A 1.9 kg infusion pump hangs on upright poles of 18 to 28 mm by this body, which an M8 hand screw closes with up to 600 N. Its flat back turns on a base. From the turning axis, on the back's plane: a shoulder screw (8 mm shoulder, 10 mm long, 13 mm head) holds it at the centre over a washer of 15 mm diameter and 1.5 mm thickness, and needs about 0.15 mm of end play. An M8 x 1 index plunger sits 17.5 mm to the right and 14 mm up; its 18 mm pull knob reaches 38 mm out, and the pole must pass beside it. Wards wipe it with disinfectant. Annual quantity: 30,000.

Everything that grips the pole has the same profile along its length, so the body is a 44 mm slice of an aluminium 6063-T6 extrusion, drilled, tapped and anodised.

A V of about 120 degrees centres any pole from 16 to 32 mm, 32 mm out from the back. There it passes the screw head and the plunger's knob. The opposite wall is 12 mm thick, which gives the M8 thread 1.5 diameters.

The screw's force bends the 9.9 mm floor. At the swivel hole, with 28 mm of width left beside the washer's seat, that is 600 x 27 / 457 = 35 MPa, well below yield.

The washer's seat is a 16 mm spot face that leaves 8.35 mm of floor. The shoulder then has 10 - 8.35 - 1.5 = 0.15 mm of play, whatever the extrusion's own tolerance.

The model, in CadQuery:

```python
"""Pole clamp."""

import cadquery as cq

POLE_H = 44
POLE_FLOOR = 9.9
SPINDLE_Y = 32
NUT_X = (28, 40)
SHOULDER, THRUST_WASHER, SWIVEL_PLAY, SPOT_D = 10, (8.1, 15, 1.5), 0.15, 16  # the ISO 7379 shoulder is up to 0.25 longer, the washer up to 0.05 thinner
SPOT_FLOOR = SHOULDER - THRUST_WASHER[2] - SWIVEL_PLAY  # the floor is faced to this under the washer
INDEX_AT = (17.5, 14)
POLE_SECTION = [(-34, 0, 1), (NUT_X[1], 0, 1), (NUT_X[1], 42, 3), (NUT_X[0], 42, 2), (NUT_X[0], POLE_FLOOR, 2), (-20, POLE_FLOOR, 1.5), (-20, 20, 2), (-27, SPINDLE_Y, 2),
                (-18.5, 47, 1), (-24, 50, 2), (-34, 38, 6)]

clamp = (
    cq.Workplane("XY", origin=(0, 0, -POLE_H / 2))
    .polyline([c[:2] for c in POLE_SECTION])
    .close()
    .extrude(POLE_H)
)
for x, y, radius in POLE_SECTION:
    clamp = clamp.edges(cq.selectors.NearestToPointSelector((x, y, 0))).fillet(radius)

clamp = (
    clamp
    .copyWorkplane(cq.Workplane("ZX", origin=(0, POLE_FLOOR, 0)))
    .cboreHole(8.1, SPOT_D, POLE_FLOOR - SPOT_FLOOR, depth=POLE_FLOOR)
    .copyWorkplane(cq.Workplane("ZX", origin=(INDEX_AT[0], POLE_FLOOR, INDEX_AT[1])))
    .hole(8, depth=POLE_FLOOR)
    .copyWorkplane(cq.Workplane("YZ", origin=(NUT_X[1], SPINDLE_Y, 0)))
    .hole(8, depth=NUT_X[1] - NUT_X[0])
)

result = clamp
```
